On a router's gantry, pleated bellows cover the guides of the cross-travelling head. Between their end frames the pleats would sag onto the rack, so two straight runners carry them.
- The end frames are steel plates with inner faces 1,776 mm apart; the runners may fasten only there.
- Datum: the gantry beam's flat top. The pleats' inner folds lie at a height of 36.5 mm.
- One runner lies above the beam, where the rack's support begins 7 mm behind its centre line and the rack's top lies at 34 mm. In front of that line, the heads of the screws that trip the home switch begin at 5.5 mm, and the switch itself passes at 6 mm. The other hangs just in front of the beam, above guide blocks that reach up to -13 mm.
- A runner must not sag onto the beam.
- Each carries 0.85 kg of bellows, which slide on it.
- Damp air with some stone dust. 300 a year.

Only the ends can hold it, so stiffness over 1,776 mm decides the section. A flat bar of 4 x 30 mm S235 stands on edge, with its top at 36.5 mm and its underside 6.5 mm above the beam's top.

Bar and bellows weigh about 0.014 N/mm. With welded ends it sags 0.014 x 1776⁴ / (384 x 210,000 x 9,000) = 0.2 mm. Laid flat, the same bar would be 56 times softer and let the pleats down by 11 mm, onto the rack 2.5 mm below them.

The 4 mm thickness leaves 5 mm to the rack's support, 4 mm to the home switch and 3.5 mm to its trip screws, and it is enough to weld to the frames. The bar is sawn to length and has no holes. Once welded in, it is painted with the beam against the damp. The same bar serves both places, since the front one clears the guide blocks by 19 mm.

The model, in build123d:

```python
"""Bellows runner, drawn about its own middle, which lies 21.5 above the beam's top.

Heights in the program count from the floor; the beam's top is at 944.5.
"""

from collections import namedtuple
from build123d import *

Room = namedtuple("Room", "at size")  # a piece's middle in the machine, and its length, depth and height


def room(x, y, z, at=Location()):
    return Room(at * Pos(*(sum(ends) / 2 for ends in (x, y, z))), tuple(abs(b - a) for a, b in (x, y, z)))


def both(half, middle=0):
    return (middle - half, middle + half)


FABRIC = 2
X_BELLOWS_Z = (684, 1005)
X_PLEAT = 22
BULKHEAD_X, BULKHEAD_T = 890, 4
RUNNER_Y, RUNNER_T, RUNNER_H, RUNNER_TOP = (803, 862), 4, 30, X_BELLOWS_Z[1] - X_PLEAT - FABRIC  # the pleats ride on two runners, clear of the rack
RUNNER = room(both(BULKHEAD_X - BULKHEAD_T / 2), both(RUNNER_T / 2, RUNNER_Y[0]), (RUNNER_TOP - RUNNER_H, RUNNER_TOP))

with BuildPart() as runner:
    Box(*RUNNER.size)

result = runner.part
```
